This gear takes a servo motor's torque into a reducer: 35 N m steadily, 88 at peak, at 2,090 rpm, in grease. Datum is the motor's face; distances run away from the motor.

The shaft is 35 mm, 65 long, with a 10 × 8 × 40 key from 9 to 49 mm and an M10 thread in its end. A shaft seal for 56 mm sits from 10 to 19 mm, behind it an opening of 60. The reducer's back is bored 66 from 40 to 62 mm, then its discs leave 58 up to 91 mm; grease must flow past the part there. Three gears of 45 teeth, module 1.5, stand round the axis at 47.25 mm, from 96.5 to 115.5 mm. One part per robot, 300 robots a year.

The centre distance fixes 18 teeth: 1.5 × (18 + 45) / 2 = 47.25 mm. The teeth are 20 mm long. At peak each mesh carries 88 / 0.0135 / 3 = 2.2 kN, about 235 MPa at the tooth's root, so the steel is 16MnCr5, case hardened and ground.

- The hub is 56 mm, ground as the seal's track, and ends at 58 mm, before the discs. It steps down to 48 over the shaft's end, which leaves 5 mm for grease. The hub's edge at 58 mm goes through the seal first. A chamfer of 0.5 mm would leave it 55 mm across at the tip, which can cut or fold the lip, so this edge has a smooth lead-in at 20 degrees to the axis, from 56 mm across at 52.5 mm down to 52 across at 58 mm.
- A 23 mm neck, 24 long, lets the hob run out. With its 11 mm bore it sees 39 MPa of shear at peak.
- The keyway ends in a 43 mm groove, where its tool runs out and drops the chip.
- One M10 screw through the teeth draws the pinion on to the shaft, so it comes out with the motor.

The model, in FreeCAD:

```python
"""Elbow pinion. z = 0 is the motor's face and the shaft points to -z, so what lies at 58 mm is at z = -58 here."""

from math import acos, cos, pi, radians, sin, tan
import FreeCAD as App
import Part
from FreeCAD import Vector

# motor
SHAFT, REACH = 35, 65
KEY = 10, 8, 40
SCREW_CLEAR = 11

# reducer
REDUCER_LENGTH = 97
MODULE, SUN = 1.5, 18
FACE = 15, 35
BACKLASH = 0.06  # of a module, off each tooth
ELBOW_ADAPTER_HIGH = 34

# pinion
EDGE = 0.5
NECK = 23, 24
SHOULDER, SHOULDER_END = 48, -58
HUB = 56
PINION_TOP, KEYWAY_RUN_OUT = -6, 4
SEAL_LEAD_IN = 52, 5.5  # across at its tip, and its length: 20 degrees to the axis, to spread the seal's lip


def turn(corners):
    """A turned shape from its corners (radius, z)."""
    points = [Vector(r, 0, z) for r, z in corners]
    profile = Part.Face(Part.makePolygon(points + points[:1]))
    return profile.revolve(Vector(0, 0, 0), Vector(0, 0, 1), 360)


def cut_teeth(shape, module, teeth, start, end):
    """Cuts the gaps of a 20 degree involute gear; a tooth lies on +x."""
    pitch, pressure = module * teeth / 2, radians(20)
    base, root, tip = pitch * cos(pressure), pitch - 1.25 * module, pitch + 1.05 * module

    def point(r, side):
        roll = acos(min(base / r, 1))
        half = pi / 2 / teeth + BACKLASH * module / 2 / pitch + tan(roll) - roll - tan(pressure) + pressure
        return Vector(r * cos(half), side * r * sin(half), start)

    low = max(base, root)
    middle = (low + tip) / 2
    outer = Vector(tip + module, 0, start)
    gap = Part.Wire([
        Part.Arc(point(low, -1), point(middle, -1), point(tip, -1)).toShape(),
        Part.LineSegment(point(tip, -1), outer).toShape(),
        Part.LineSegment(outer, point(tip, 1)).toShape(),
        Part.Arc(point(tip, 1), point(middle, 1), point(low, 1)).toShape(),
        Part.LineSegment(point(low, 1), point(root, 1)).toShape(),
        Part.LineSegment(point(root, 1), point(root, -1)).toShape(),
        Part.LineSegment(point(root, -1), point(low, -1)).toShape(),
    ])
    cutter = Part.Face(gap).extrude(Vector(0, 0, end - start))
    return shape.cut([cutter.rotated(Vector(0, 0, 0), Vector(0, 0, 1), 360 * (k + 0.5) / teeth) for k in range(teeth)])


def gear_tip(module, teeth):
    return module * (teeth + 2)


start, end = (z - REDUCER_LENGTH - ELBOW_ADAPTER_HIGH for z in FACE)
tip = gear_tip(MODULE, SUN)
neck_end = end + NECK[1]

# From the axis to the floor of the hub's keyway, DIN 6885.
keyway_depth = SHAFT / 2 + 3.3
keyway_end = PINION_TOP - KEY[2] - 4

part = turn([
    (tip / 2 - EDGE, start),
    (tip / 2, start + EDGE),
    (tip / 2, end),
    (NECK[0] / 2, end),
    (NECK[0] / 2, neck_end),
    (SHOULDER / 2 - EDGE, neck_end),
    (SHOULDER / 2, neck_end + EDGE),
    (SHOULDER / 2, SHOULDER_END),
    # the lead-in on the hub's far edge, which goes through the seal first
    (SEAL_LEAD_IN[0] / 2, SHOULDER_END),
    (HUB / 2, SHOULDER_END + SEAL_LEAD_IN[1]),
    (HUB / 2, PINION_TOP - EDGE),
    (HUB / 2 - EDGE, PINION_TOP),
    (SHAFT / 2 + EDGE, PINION_TOP),
    (SHAFT / 2, PINION_TOP - EDGE),
    (SHAFT / 2, -REACH),
    (SCREW_CLEAR / 2, -REACH),
    (SCREW_CLEAR / 2, start),
])
# the seam of the turned faces lies in a tooth gap and in the keyway
part = part.rotated(Vector(0, 0, 0), Vector(0, 0, 1), 180 / SUN)
part = cut_teeth(part, MODULE, SUN, start, end)

# The groove in which the keyway's tool runs out and drops its chip
relief = round(2 * keyway_depth + 1)
part = part.cut(Part.makeCylinder(relief / 2, KEYWAY_RUN_OUT, Vector(0, 0, keyway_end - KEYWAY_RUN_OUT)))
part = part.cut(Part.makeBox(keyway_depth, KEY[0], PINION_TOP - keyway_end, Vector(0, -KEY[0] / 2, keyway_end)))

result = part
Part.show(result)
```
